Please design the floor that closes a round push-down head from below. The head is pressed by hand to serve cream, with up to 15 N, often off centre, and moves down 3 mm.

Heights count from the underside of the fixed outlet body, on the nozzle's axis, with the head at rest. Your part rests against that face, which is 28 mm across. Below it a 22 mm stem runs down to the nozzle's top at −5.2 mm. The nozzle is 23.5 mm across and is screwed on after your part. The head's cover is 50.5 mm inside. Its ribs end at 0, and a snap bead of 49.6 mm bore has its upper edge at −2 mm. The cover's 2 mm wall is open on one side, 26 mm wide from the rim nearly to the top. High inside, a 5 mm post on the outlet body, which ends at 46.5 mm, guides the head's top in a 5.3 mm socket.

The floor must guide the head on the nozzle, and stay on the outlet when the cover is pulled off for washing. Cream and disinfectant reach it. 1,500 a year.

It is a guide, a lid and a snap-in part at once, so I mould it in ABS, which takes daily washing. The flat disc hardly gives; it is the cover that spreads at its opening and lets the disc past the bead.

The disc is 2 mm thick, which fills the room between ribs and bead. At 50.4 mm across it overlaps the bead by 0.4 mm a side.

A collar 28 mm across reaches 5.5 mm down. Its 23.8 mm bore has 0.15 mm of play a side on the nozzle at the top, and 0.21 mm at the mouth. It overlaps the nozzle by 2.3 mm at rest and 5.3 mm when pressed, so the head's foot is guided over the whole stroke. So short a collar alone would let the head lean by several degrees; the post, about 50 mm higher, keeps the lean under half a degree.

The hole through the disc is 22.5 mm. That clears the stem but not the 23.5 mm nozzle, which therefore keeps the floor on when the cover is off. At full stroke 0.2 mm remains above the nozzle. Both bores open downwards by 0.6° and the collar tapers by 1°, to leave the mould.

The model, in CadQuery:

```python
"""Head floor. Its collar slides on the nozzle, which keeps it on the outlet body when the cover is off.

Here z = 0 is the disc's underside, 2 mm below the outlet body's face from which the brief counts.
"""

import math

import cadquery as cq

THIN_WALL = 2
DRAFT = 1
FINE_DRAFT = 0.6
HEAD_D = 54.5
GUIDE_PLAY = 0.3
COLLAR_D, COLLAR_H, HEAD_FLOOR_D = 28, 5.5, HEAD_D - 2 * THIN_WALL - 0.1
NOZZLE_D = 23.5
STEM_D = 22


def drafted(d, length, angle):
    """The radius at the far end of a round feature that narrows away from its sketch."""
    return d / 2 - length * math.tan(math.radians(angle))


nozzle_hole_d = NOZZLE_D + GUIDE_PLAY
stem_hole_d = STEM_D + 0.5

floor = (
    cq.Workplane("XZ")
    .polyline([
        (stem_hole_d / 2, THIN_WALL),
        (HEAD_FLOOR_D / 2, THIN_WALL),
        (HEAD_FLOOR_D / 2, 0),
        (COLLAR_D / 2, 0),
        (drafted(COLLAR_D, COLLAR_H, DRAFT), -COLLAR_H),
        (drafted(nozzle_hole_d, COLLAR_H, -FINE_DRAFT), -COLLAR_H),
        (nozzle_hole_d / 2, 0),
        (drafted(stem_hole_d, THIN_WALL, -FINE_DRAFT), 0),
    ])
    .close()
    .revolve(360, (0, 0, 0), (0, 1, 0))
)

result = floor
```
